Six hydraulic hoses, each 9 mm outside, run side by side along the outer face of an underwater arm's forearm before they loop to the wrist. The wrist's movement tugs and twists them, and they must not pull on their fittings or chafe each other. The piece needed holds them in order at one place. It stands on a flat aluminium plate, with about 105 mm of flat face across the hoses, and a 4 mm guard plate lies parallel to that face, 60 mm above it. The hoses arrive just under the guard. It must be possible to change one hose without unscrewing its ends from the others. Sea water, 12 a year.

I let the guard plate be the clamp's lid, so the comb is one block with open slots: lift the guard and any hose comes out sideways. Acetal suits it, since it doesn't corrode and is smooth against rubber. It is milled from plate, 16 mm along the hoses, 102 mm across and 60 mm high to reach the guard.

Each slot is 9 mm wide with a round floor, set so that the hose stands 0.3 mm above the top. Closing the guard pinches it by that much, enough to grip without choking the bore. The slots' edges are rounded by 0.8 mm on both faces of the comb, since a hose that is tugged and twisted would wear its cover on square ones. The guard ends flush with the comb on the wrist's side, so I ask its designer to round its edge over the hoses by 0.8 mm as well.

Three slots lie on each side of the middle, at 11.5, 22.5 and 33.5 mm. That leaves 2 mm of acetal between neighbours, of which 0.4 mm stays flat between the rounded edges, and 14 mm in the centre for a screw. Three M5 screws, at the middle and 45 mm to each side, pass through guard and comb into the forearm, so the lid is held down between the hoses as well as at the ends.

The model, in build123d:

```python
"""Hose comb."""

import math
from build123d import *

X, Y, Z = Vector(1, 0, 0), Vector(0, 1, 0), Vector(0, 0, 1)
CUT = Mode.SUBTRACT


def grid(us, vs):
    return [(u, v) for u in us for v in vs]


CLEARANCE = {3: 3.4, 4: 4.5, 5: 5.5, 6: 6.6, 8: 8.5, 10: 10.5}
HOSE = 9
COMB = (16, 102, 60)
COMB_LANES = (22.5, 33.5, 11.5)
HOSE_PINCH = 0.3
SLOT_ROUND = 0.8  # on the slots' edges, where the hoses are tugged and twisted
COMB_SCREWS = grid((0,), (-45, 0, 45))


def outline(corners):
    """A face, anticlockwise through sharp corners (x, y) and round arcs (centre x, centre y, radius); a hollow arc has a negative radius."""
    rounds = [(Vector(c[0], c[1]), c[2] if len(c) > 2 else 0) for c in corners]
    straights = []
    for (a, ra), (b, rb) in zip(rounds, rounds[1:] + rounds[:1]):
        way = (b - a).normalized().rotate(Axis.Z, math.degrees(math.asin((ra - rb) / (b - a).length)))
        out = Vector(way.Y, -way.X)
        straights.append((a + out * ra, b + out * rb, way))
    with BuildSketch(mode=Mode.PRIVATE) as sketch:
        with BuildLine():
            for (start, end, way), (onward, _, _) in zip(straights, straights[1:] + straights[:1]):
                Line(start, end)
                if (onward - end).length > 1e-6:
                    TangentArc(end, onward, tangent=way)
        make_face()
    return sketch.sketch


def oblong(u0, u1, v0, v1, r=0):
    return outline([(u1 - r, v0 + r, r), (u1 - r, v1 - r, r), (u0 + r, v1 - r, r), (u0 + r, v0 + r, r)])


def centred(length, width, r=0, at=(0, 0)):
    return oblong(at[0] - length / 2, at[0] + length / 2, at[1] - width / 2, at[1] + width / 2, r)


def slot(a, b, width):
    return outline([(*a, width / 2), (*b, width / 2)])


def along_x(sketch, start, end, mode=Mode.ADD):
    """Extrudes a sketch drawn in (y, z)."""
    extrude(Plane.YZ.offset(start) * sketch, end - start, dir=X, mode=mode)


def along_z(sketch, start, end, mode=Mode.ADD):
    extrude(Plane.XY.offset(start) * sketch, end - start, dir=Z, mode=mode)


def half_section(profile):
    """(radius, z) round a turned piece, from its corners (diameter, z) or (diameter, z, chamfer)."""
    corners, points = [Vector(c[0] / 2, c[1]) for c in profile], []
    for k, corner in enumerate(corners):
        neighbours = corners[k - 1], corners[(k + 1) % len(corners)]
        points += [corner + (n - corner).normalized() * profile[k][2] for n in neighbours] if len(profile[k]) > 2 else [corner]
    return [(p.X, p.Y) for p in points]


def turned(profile, mode=Mode.ADD):
    return revolve(Plane.XZ * outline(half_section(profile)), Axis.Z, mode=mode)


def on(normal, level, spots, at=(0, 0)):
    """Places on the face that looks along normal and lies at that coordinate; spots are in the other two coordinates."""
    axis = [abs(v) for v in normal].index(1)
    return [Plane((*flat[:axis], level, *flat[axis:]), x_dir=Y if axis == 0 else X, z_dir=normal).location
            for flat in ((u + at[0], v + at[1]) for u, v in spots)]


def bore(places, steps):
    """Cuts a stepped hole of (diameter, depth) under each place."""
    cutter = turned([(0, -steps[-1][1]), *[(d, -depth) for d, depth in reversed(steps)], (0, -steps[0][1])], Mode.PRIVATE)
    add([place * cutter for place in places], mode=CUT)


def hole(places, d, depth):
    bore(places, [(d, 0), (d, depth)])


thick, width, high = COMB
with BuildPart() as part:
    along_z(centred(thick, width), 0, high)
    along_x(Sketch() + [slot((side * y, high + HOSE_PINCH - HOSE / 2), (side * y, high + HOSE), HOSE) for y in COMB_LANES for side in (-1, 1)], -thick, thick, CUT)
    ends = part.edges().group_by(Axis.X)
    fillet([e for end in (0, -1) for e in ends[end] if high - HOSE < e.center().Z < high - 1], SLOT_ROUND)  # the slots' sides and floors, not the comb's outside
    hole(on(Z, high, COMB_SCREWS), CLEARANCE[5], high)

result = part.part
```
